- Carries the rotor of a hybrid stepper and, on its front end, a gear. z = 0 at the rear end.
- Bearings: 8 mm bore, 7 wide, at z = 0 to 7 and 41.5 to 48.5. A spring pushes the rear one forward with 30 N.
- Ring magnet: 33 x 11.6 x 3, middle at z = 23.75, brittle. Its field must pass through the toothed cores on either side and not through the shaft.
- Cores: 12.5 mm long, bore 10 mm with a flat 4.4 mm from the axis, pressed on from both ends. The two are alike, one turned over, and their teeth must stand half a pitch apart. Neither may turn on the shaft, and their teeth run 0.08 mm from the stator.
- Gear: 8 mm bore, 18 long, flush with the shaft's end at z = 70.6, on a 2 x 2 x 16 key centred at z = 61.6. It slides on by hand.
- Torque up to 1.2 N m, where the motor slips; 1,000 rpm.
- 10,000 a year.

Ordinary steel would carry the magnet's field straight from core to core, so the shaft is 303 stainless, which is austenitic and cuts freely. It is turned from bar; flat and key slot are milled, then journals and core seats are ground between centres so the narrow air gap stays even.

An 11.5 mm collar, 3.06 long, centres the magnet and stops both cores. The pressing force goes into the collar, and the magnet keeps 0.03 mm each side for adhesive. The core seats are 10.03 mm, with 1 mm reliefs where the wheel runs out. One flat, 4.44 mm from the axis, runs from bearing to bearing and grips both cores by 0.04 mm, so neither can turn. The seats' ends are the bearings' shoulders.

Journals are 8.004 mm; from 1 mm past the front bearing the shaft drops to 7.992 mm, so bearing and gear slide over it. The 1.2 mm key slot leaves a 6.8 mm core: 19 MPa at 1.2 N m.

The part in build123d (millimetres):

```python
"""Rotor shaft. z = 0 at the rear end. The core seats are also the shoulders of the bearings; the collar between them centres the magnet, and one flat clocks both cores."""

import math
from build123d import *

SEAT = 0.004
SNUG = 0.008  # play of a ground seat that bearing and gear slide over
FLAT_GRIP = 0.04
LEAD_IN = 0.4
MOTOR_SHAFT_D, MOTOR_SHAFT_OUT = 8, 20.6
FRONT_CAP_L = 9.5
SHEET, STATOR_SHEETS = 0.5, 67
STACK_L = SHEET * STATOR_SHEETS  # the height holds, not the count: the press gauges the strip, and ends the stack within half a sheet of it
CORE_BORE = 10
CORE_GRIP, CORE_LEAD_IN = 0.03, 0.2  # the ground seats over the cores' bore, and the lead-in of seats and flat
CORE_FLAT = 4.4  # from the axis; it lies a quarter of a pitch off a tooth, so a core that is turned over stands half a pitch from the other
SHAFT_FLAT = CORE_FLAT + FLAT_GRIP  # it grips too, so that neither core can stand turned on its seat
CORE_RELIEF_W, CORE_RELIEF_D = 1, 9.7  # where the wheel runs out, each side of the collar
MAGNET_BORE = 11.6
MAGNET_T = 3
BOND_LINE = 0.03
MAGNET_COLLAR_D, MAGNET_COLLAR_L = MAGNET_BORE - 0.1, MAGNET_T + 2 * BOND_LINE  # it stops both cores, so the press never loads the magnet
MOTOR_BEARING = (MOTOR_SHAFT_D, 22, 7)  # 608-2RS: bore, outside, width
JOURNAL_RUN_OUT = 1  # past the front bearing, from where the shaft is a sliding fit
WAVE_H = 1.2
WAVE_SHIM = (16, 21.9, 0.3)  # DIN 988 16 x 22: bore, outside, thickness
SUN_KEY_W = 2
SUN_KEY_L = 16
SUN_KEY_SUNK = 1.2
FRONT_SEAT_DEPTH, REAR_SEAT_DEPTH = 8, 8.5  # bearing shoulders, from the stator
SUN_W = 12.5
SUN_HUB_L = 5.5
CENTRE_D = 2.5  # centre holes in the shaft ends
X_STACK_FRONT = -FRONT_CAP_L
X_STACK_REAR = X_STACK_FRONT - STACK_L
X_STACK_MID = X_STACK_FRONT - STACK_L / 2
X_FRONT_BEARING = X_STACK_FRONT + FRONT_SEAT_DEPTH - MOTOR_BEARING[2]
X_REAR_SEAT = X_STACK_REAR - REAR_SEAT_DEPTH
X_REAR_BEARING = X_REAR_SEAT + WAVE_SHIM[2] + WAVE_H
X_SUN = MOTOR_SHAFT_OUT - SUN_HUB_L - SUN_W  # set flush with the shaft's end
X_SUN_KEY = X_SUN + (SUN_HUB_L + SUN_W) / 2
ROTOR_SHAFT_L = MOTOR_SHAFT_OUT - X_REAR_BEARING
CORE_SEAT = (MOTOR_BEARING[2], X_FRONT_BEARING - X_REAR_BEARING)
MAGNET_COLLAR = [X_STACK_MID - X_REAR_BEARING + side * MAGNET_COLLAR_L / 2 for side in (-1, 1)]
SUN_KEY_AT = X_SUN_KEY - X_REAR_BEARING


def lean(angle, length):
    return length * math.tan(math.radians(angle))


def half_section(*points):
    """A profile of (radius, z) points, to be revolved about z; a third number rounds that corner."""
    with BuildSketch(Plane.XZ) as section:
        Polygon(*[point[:2] for point in points], align=None)
        for r, z, corner in (point for point in points if len(point) == 3):
            fillet(section.vertices().sort_by_distance((r, z, 0))[0], corner)
    return section.sketch


journal, seat, nose = (MOTOR_SHAFT_D + SEAT) / 2, (CORE_BORE + CORE_GRIP) / 2, (MOTOR_SHAFT_D - SNUG) / 2
(rear, front), (collar_from, collar_to), c, e = CORE_SEAT, MAGNET_COLLAR, LEAD_IN, CORE_LEAD_IN
collar, neck, w = MAGNET_COLLAR_D / 2, CORE_RELIEF_D / 2, CORE_RELIEF_W
step, centre = front + MOTOR_BEARING[2] + JOURNAL_RUN_OUT, CENTRE_D / 2
with BuildPart() as shaft:
    revolve(half_section((0, lean(60, centre)), (centre, 0), (journal - c, 0), (journal, c), (journal, rear),
                         (seat - e, rear), (seat, rear + 2 * c), (seat, collar_from - w), (neck, collar_from - w), (neck, collar_from),
                         (collar, collar_from), (collar, collar_to - e), (collar - e, collar_to),
                         (neck, collar_to), (neck, collar_to + w), (seat, collar_to + w), (seat, front - 2 * c), (seat - e, front),
                         (journal, front), (journal, step), (nose, step), (nose, ROTOR_SHAFT_L - c), (nose - c, ROTOR_SHAFT_L),
                         (centre, ROTOR_SHAFT_L), (0, ROTOR_SHAFT_L - lean(60, centre))), Axis.Z)
    with BuildSketch(Plane.XZ):  # the flat
        Polygon((SHAFT_FLAT - e, rear), (CORE_BORE, rear), (CORE_BORE, front), (SHAFT_FLAT - e, front), (SHAFT_FLAT, front - e), (SHAFT_FLAT, rear + e), align=None)
    extrude(amount=collar, both=True, mode=Mode.SUBTRACT)
    with BuildSketch(Plane.YZ.offset(MOTOR_SHAFT_D / 2 - SUN_KEY_SUNK)):
        with Locations((0, SUN_KEY_AT)):
            SlotOverall(SUN_KEY_L, SUN_KEY_W, rotation=90)
    extrude(amount=SUN_KEY_W, mode=Mode.SUBTRACT)

result = shaft.part
```
